The cells of a toy's hand remote lie behind a door. A three-year-old must not open it, and a parent must not lose its screw (IEC 62115).

Origin: the middle of the cell well, at the remote's outer face; x along the cells, z inward, mm.

- Recess: x -34.1 to 39.1, 32.6 wide, 1.6 deep. At its -x end the shell's wall, 1.6 thick, is free behind for 2.4 beyond the edge, and an opening in the recess floor, over its whole width, reaches x -29.7.
- Screw boss in the well: at x 32.6, its face at z 8, with a pilot for a 2.2 tapping screw down to z 13.9. A slot 5.8 wide leads to it, and lets a post slide 2.6 along x.
- Two AA cells, up to 14.5 across; their near side lies at z 2.1 to 2.3, and they must not rattle.
- Drops from 850 mm; 100,000 a year.

One screw is enough if the other end hooks. The door is a plate of 70.5 x 32.3 x 1.6. Two tabs, 7 wide and 1.3 thick, slide 2.3 behind the shell's wall. The slide needs free length in the recess, so a gap of 2.6 stays open at the screw end.

To keep the screw captive, a post 5.4 across runs from the plate to z 8. The hole through the outer face is only 1.8 wide; behind that lip it opens to 2.6. A waisted screw, 13 long with 5 of thread at its tip, is driven through once. When undone, its 2.2 thread stays behind the lip. The head sinks into a countersink.

Two ribs 0.5 high, at x ±15, reach z 2.1 and keep the cells down.

The door is injection moulded in black ABS, parted at its inner face. ABS is tough, which helps the tabs to survive falls.

The model, in FreeCAD:

```python
"""Remote door."""

import math
import FreeCAD as App
import Part
from FreeCAD import Vector

WALL = 1.6
DRAFT = 0.7
BIG = dict(d=2.6, length=8, head=4.9, high=2.16, pilot=2.08, boss=5.4, hole=2.9, well=5.6, floor=1.8)
SUNK_HEAD = 4.4
CELL_PITCH = 14.8
DOOR_X, DOOR_SLIDE, DOOR_SCREW = (-34, 36.5), 2.6, 32.6
CAPTIVE = dict(length=13, thread=5, waist=1.6, lip=1.8, lip_end=2.4, pocket=2.6, boss=8)     # the door's screw to IEC 62115: undone, its thread stays in the door's post, behind the lip


def tan(degrees):
    return math.tan(math.radians(degrees))


def polar(r, degrees):
    return r * math.cos(math.radians(degrees)), r * math.sin(math.radians(degrees))


def rect(u0, u1, v0, v1, r=0):
    return u0, u1, v0, v1, r


def contour(outline, h, inset=0):
    """A closed wire of lines and arcs round a rectangle at height h, moved inward by inset."""
    u0, u1, v0, v1, r = outline
    u0, u1, v0, v1 = u0 + inset, u1 - inset, v0 + inset, v1 - inset
    if not r:
        return Part.makePolygon([Vector(u0, v0, h), Vector(u1, v0, h), Vector(u1, v1, h), Vector(u0, v1, h), Vector(u0, v0, h)])
    r -= inset
    centres = [(u1 - r, v0 + r, -90), (u1 - r, v1 - r, 0), (u0 + r, v1 - r, 90), (u0 + r, v0 + r, 180)]
    corners = [[Vector(u, v, h) + Vector(*polar(r, start + a), 0) for a in (0, 45, 90)] for u, v, start in centres]
    edges = []
    for c, following in zip(corners, corners[1:] + corners[:1]):
        edges.append(Part.Arc(*c).toShape())
        edges.append(Part.LineSegment(c[-1], following[0]).toShape())
    return Part.Wire(edges)


def block(outline, h0, h1, draft=DRAFT):
    """An outline drawn along z from h0 to h1, narrowing by the draft."""
    return Part.makeLoft([contour(outline, h0), contour(outline, h1, abs(h1 - h0) * tan(draft))], True, True)


def cone(u, v, h0, h1, d, draft=DRAFT):
    """A round of diameter d at h0 that narrows toward h1; a negative draft widens it."""
    return Part.makeCone(d / 2, d / 2 - (h1 - h0) * tan(draft), h1 - h0, Vector(u, v, h0))


def well_half(cells):
    return cells * CELL_PITCH / 2


cells = 2

half = well_half(cells) + 1.35
lid = block(rect(DOOR_X[0], DOOR_X[1], -half, half, 1), WALL, 0, 2)
tabs = [block(rect(DOOR_X[0] - DOOR_SLIDE + 0.2, DOOR_X[0] + 1.5, y - 3.5, y + 3.5, 0.8), WALL, WALL + 1.3, 3) for y in (half / 2, -half / 2)]
ribs = [block(rect(x - 0.5, x + 0.5, 3 - half, half - 3), WALL, WALL + 0.5, 3) for x in (-15, 15)]    # keep the cells down
boss = cone(DOOR_SCREW, 0, WALL, CAPTIVE["boss"], BIG["boss"])
lid = lid.multiFuse(tabs + ribs + [boss]).removeSplitter()

lid = lid.cut(cone(DOOR_SCREW, 0, CAPTIVE["lip_end"], CAPTIVE["boss"], CAPTIVE["pocket"], -DRAFT))
sink = SUNK_HEAD / 2 + 0.05
lid = lid.cut(Part.makeCylinder(CAPTIVE["lip"] / 2, CAPTIVE["boss"], Vector(DOOR_SCREW, 0, 0)))
lid = lid.cut(Part.makeCone(sink, 0, sink, Vector(DOOR_SCREW, 0, 0)))    # 90 degrees

result = lid
Part.show(result)
```
